We need the top and bottom member for a glazed wall frame, 1,217 mm long, in a duct that hangs over a server aisle. Measure from its outer edge and outer face.

- Uprights 72 mm wide butt against it at both ends, 61 mm from the edge. An M5 cap screw (head 8.5 mm) enters each on its centreline, 16 mm from the face.
- A corner brace takes a 4.2 mm tapping screw 124 mm from each end, 6.8 mm from the face, driven into the window edge at 72 mm.
- The panel stands at 61 mm. Its outer side is 14.5 mm from the face, on foam 3.5 mm thick; its inner side is at 30 mm.
- Size 6 slot nuts (6.4 mm mouth) must fit anywhere along both faces, at 23.5 and 48.5 mm. A push-in rubber foot needs the same mouth in the outer edge, 7.5 mm from the face.

One M6 nut, 17 mm long, may pull 900 N. Nuts must earth to the rail. Air reaches 46 °C. 4,000 a year.

Fixings anywhere along the length mean continuous slots, so this is a 6063-T6 extrusion, sawn, jig-drilled and powder coated with the slots masked for earthing.

The section is 72 × 30 mm. Its five slots have 2 mm lips and are 11 mm wide inside and 8 mm deep. At 900 N each lip carries 450 N at no more than 2.3 mm from its root. Over a 17 mm nut that is 450 × 2.3 / (17 × 2² / 6) = about 91 MPa, against about 170 MPa yield.

The panel's sill is 3 mm thick, and the frame screws' heads seat on its underside. They get there through 9 mm holes from the outer edge, so nothing shows in the window. An 11 mm deep lip rises 11 mm above the sill to back the foam. Its edge wall is 5 mm thick, against 2 mm elsewhere, to give the tapping screws thread; their pilots are 3.6 mm. Corners are rounded by 0.5 mm for the die.

The part in FreeCAD (millimetres):

```python
"""Side rail."""

import FreeCAD as App
import Part
from FreeCAD import Vector

LENGTH = 2438
FACE, DEPTH = 72, 30
WALL, SILL_WALL, LIP_WALL, EDGE_R = 2, 3, 5, 0.5
LIP, REBATE = 11, 11  # the glazing lip's depth, and its height over the sill
SILL = FACE - REBATE
SLOT_PITCH = 25
SLOT_1, SLOT_2 = (FACE - SLOT_PITCH) / 2, (FACE + SLOT_PITCH) / 2
SLOT_OPEN, SLOT_WIDE, SLOT_SIDE, SLOT_DEEP = 6.4, 11, 5.5, 8  # T-slot 6 for M5 and M6 slot nuts; its inside is bare for bonding
EDGE_SLOT = WALL + SLOT_WIDE / 2  # depth of the fifth slot, which holds skirt or top seal
PORT_DEPTH = 16
PORT_D = 9
PORT_BORE = 4.2
M5_CLEAR = 5.5
ACCESS_D = 9
SHEET = 2
SIDE = LENGTH / 2 - SHEET  # a side frame ends short of the corner cover's bend
GUSSET_SCREW = 52
GUSSET_SCREW_DEPTH = 6.8
PILOT = 3.6
SIGNS = (-1, 1)


def both_sides(half):
    """An outline that is symmetric about x = 0, from its right half."""
    return half + [(-x, y) for x, y in reversed(half) if x]


def cut_length(length):
    """A length of hollow profile along x, about its middle, with five T-slots, a screw port and a glazing lip."""

    # the section is drawn with depth along x and height along y, then laid along x at the end
    def section(outline, depth=0, height=0, turn=0):
        points = [Vector(x, y, 0) for x, y in outline]
        solid = Part.Face(Part.makePolygon(points + points[:1])).extrude(Vector(0, 0, length))
        solid.rotate(Vector(0, 0, 0), Vector(0, 0, 1), turn)
        solid.translate(Vector(depth, height, 0))
        return solid

    slots = [(depth, height, turn) for depth, turn in ((0, -90), (DEPTH, 90)) for height in (SLOT_1, SLOT_2)]
    slots.append((EDGE_SLOT, 0, 0))
    wide = SLOT_WIDE / 2
    floor = wide - (SLOT_DEEP - SLOT_SIDE)
    slot_wall = both_sides([(wide + WALL, 0), (wide + WALL, SLOT_SIDE + WALL / 2), (floor + WALL / 2, SLOT_DEEP + WALL)])
    slot = both_sides([(SLOT_OPEN / 2, 0), (SLOT_OPEN / 2, WALL), (wide, WALL), (wide, SLOT_SIDE), (floor, SLOT_DEEP)])

    port = Vector(PORT_DEPTH, FACE / 2, 0)
    profile = section([(0, 0), (DEPTH, 0), (DEPTH, SILL), (LIP, SILL), (LIP, FACE), (0, FACE)])
    profile = profile.cut(Part.makeBox(DEPTH - 2 * WALL, SILL - WALL - SILL_WALL, length, Vector(WALL, WALL, 0)))
    profile = profile.cut(Part.makeBox(LIP - 2 * WALL, FACE - WALL - LIP_WALL, length, Vector(WALL, WALL, 0)))
    profile = profile.fuse(Part.makeBox(DEPTH, WALL, length, Vector(0, (FACE - WALL) / 2, 0)))
    profile = profile.fuse(Part.makeCylinder(PORT_D / 2, length, port)).removeSplitter()
    for place in slots:
        profile = profile.fuse(section(slot_wall, *place)).removeSplitter()
    for place in slots:
        profile = profile.cut(section(slot, *place))
    profile = profile.removeSplitter()

    long_edges = [edge for edge in profile.Edges if edge.BoundBox.ZLength > length / 2]
    profile = profile.makeFillet(EDGE_R, long_edges)
    profile = profile.cut(Part.makeCylinder(PORT_BORE / 2, length, port))
    profile.Placement = App.Placement(Vector(-length / 2, 0, 0), App.Rotation(Vector(1, 1, 1), 120))
    return profile


def ports(span):
    return [Vector(s * (span - FACE) / 2, PORT_DEPTH, 0) for s in SIGNS]


def pilots(span):
    return [Vector(s * (span / 2 - FACE - GUSSET_SCREW), GUSSET_SCREW_DEPTH, FACE) for s in SIGNS]


span = SIDE

rail = cut_length(span)
for point in ports(span):
    # a frame screw's head passes through to the sill
    rail = rail.cut(Part.makeCylinder(ACCESS_D / 2, SILL - SILL_WALL - 1, point))
    rail = rail.cut(Part.makeCylinder(M5_CLEAR / 2, FACE, point))
for point in pilots(span):
    rail = rail.cut(Part.makeCylinder(PILOT / 2, LIP_WALL + 1, point, Vector(0, 0, -1)))

result = rail
Part.show(result)
```
